We need the horizontal rails that keep goods from sliding off the sides of a lift platform. Each spans between two corner posts, 35 mm square, whose facing sides are 730 mm apart.

Three rails go on each side, one above the other. Measured from the deck's top, their centres are at 262, 562 and 796.5 mm. The posts end at 809 mm under their caps, and the top rail should finish level with that. Rails are centred on the posts and must not stand out past them.

A leaning crate or a person may push any rail sideways with 500 N at its middle. The store is dry and indoors. One pattern should serve all six places, so 1,800 a year.

A top rail centred at 796.5 mm that ends at 809 mm is 25 mm high, so I use 25 mm square tube for all six. On a 35 mm post it leaves 5 mm each side, which gives the welding torch a ledge for a fillet down each side.

A 500 N push at mid-span gives 500 × 730 / 4 = 91 Nm. With a 2 mm wall the section modulus is about 1.2 cm³, so the stress is about 75 MPa, a third of mild steel's yield.

Both ends are plain square cuts at 730 mm. There are no holes or handed features, so any rail fits any place. The tube is sawn from stock, MIG welded between the posts and painted with the platform.

CAD program (CadQuery, mm):

```python
"""Side rail."""

import cadquery as cq

DECK_D = 800
POST = 35
GUARD = 25
GUARD_TUBE = (GUARD, GUARD, 2)
SIDE_RAIL = (GUARD_TUBE, DECK_D - 2 * POST)


def tube(section, length):
    """Hollow section along z."""
    w, h, wall = section
    outer = (
        cq.Workplane("XY")
        .rect(w, h)
        .extrude(length)
        .edges("|Z")
        .fillet(1.5 * wall)
    )
    bore = (
        cq.Workplane("XY")
        .rect(w - 2 * wall, h - 2 * wall)
        .extrude(length)
        .edges("|Z")
        .fillet(0.5 * wall)
    )
    return outer.cut(bore)


result = tube(*SIDE_RAIL)
```
